Treats are poured by hand into the cells of a small carousel, and this part covers the carousel's hollow hub so that none fall inside. Taking the hub's top rim as height zero, the rim is 62 mm across outside and 58.6 inside. The hub's floor, 14 mm down, is closed. Three bosses, 4.6 mm wide with 1.7 mm pilot holes 11 deep, stand at 22 mm radius with their tops 2 mm below the rim. A fixed ceiling lies 3 mm above the rim while the carousel turns. The surface touches food and is washed along with the carousel in warm water. One goes in each robot, so 10,000 a year.

With only 3 mm below the ceiling, the cap is a disc 1.8 mm thick, which leaves 1.2 mm to turn in. It is 62 mm across, so it covers the hub's rim and no ledge is left for crumbs. It is moulded in food-grade ABS, in a straight pull.

A skirt 2 mm deep and 58.2 across at its root centres it in the hub with about 0.2 mm to spare a side, and tapers for an easy start. Three pads, 7 mm wide at their ends, reach down the same 2 mm and stand on the bosses, so the screws do not bend the disc.

The screw heads need more depth than the disc has. Their recesses run 2.2 mm down into the pads, which puts a 1.8 mm head 0.4 below the surface and leaves 1.6 mm under it. The outer edge is bevelled.

The cap is sealed as it is fitted, to keep wash water out of the hub. Screwed on dry, it would let water seep through the skirt's 0.2 mm gap and under the screw heads; the water could not drain through the closed floor, and would turn foul beside the food. So a 1 mm bead of food-grade silicone is laid round the skirt's root. The screws press it out between disc and rim and into the gap, and what comes out at the edge is wiped off. The same silicone covers the screw heads, filled flush with the disc, so the 1.2 mm above stays free. It cures before the first wash.

CAD program (CadQuery, mm):

```python
"""Carousel cap."""

import math
import cadquery as cq

DRAFT = 1
SMALL = dict(d=2.2, length=6.5, head=4.2, high=1.8, pilot=1.7, clear=2.5, boss=4.6)
ROTOR_HUB_R = 31
ROTOR_RING = 1.8
ROTOR_SCREW_R, ROTOR_SCREWS, ROTOR_CAP_T = 22, 3, 1.8


def polar(r, angle):
    return r * math.cos(math.radians(angle)), r * math.sin(math.radians(angle))


def post(places, d, tip, root, draft=DRAFT):
    """Round bosses or cored holes, d across at the height tip, that widen toward the height root."""
    circles = cq.Workplane("XY", origin=(0, 0, tip)).pushPoints(places).circle(d / 2)
    return circles.extrude(root - tip, taper=-draft) if draft else circles.extrude(root - tip)


def turned(points):
    """A ring or disc from its section: corners (r, z)."""
    return cq.Workplane("XZ").polyline(points).close().revolve(360, (0, 0, 0), (0, 1, 0))


ROTOR_SCREW_PLACES = [polar(ROTOR_SCREW_R, 90 + k * 360 / ROTOR_SCREWS) for k in range(ROTOR_SCREWS)]

skirt = ROTOR_HUB_R - ROTOR_RING - 0.1  # fitted with a 1 mm bead of food-grade silicone round its root
cap = (
    turned([(0, 0), (skirt - 1.3, 0), (skirt - 1.2, -2), (skirt - 0.2, -2), (skirt, 0), (ROTOR_HUB_R, 0),
            (ROTOR_HUB_R - 0.05, ROTOR_CAP_T - 0.5), (ROTOR_HUB_R - 0.5, ROTOR_CAP_T), (0, ROTOR_CAP_T)])
    .union(post(ROTOR_SCREW_PLACES, 7, -2, 0))
    .cut(post(ROTOR_SCREW_PLACES, SMALL["head"] + 0.3, -0.4, ROTOR_CAP_T))  # filled flush with silicone over the heads
    .cut(post(ROTOR_SCREW_PLACES, SMALL["clear"], -2, 0, 0))
)

result = cap
```
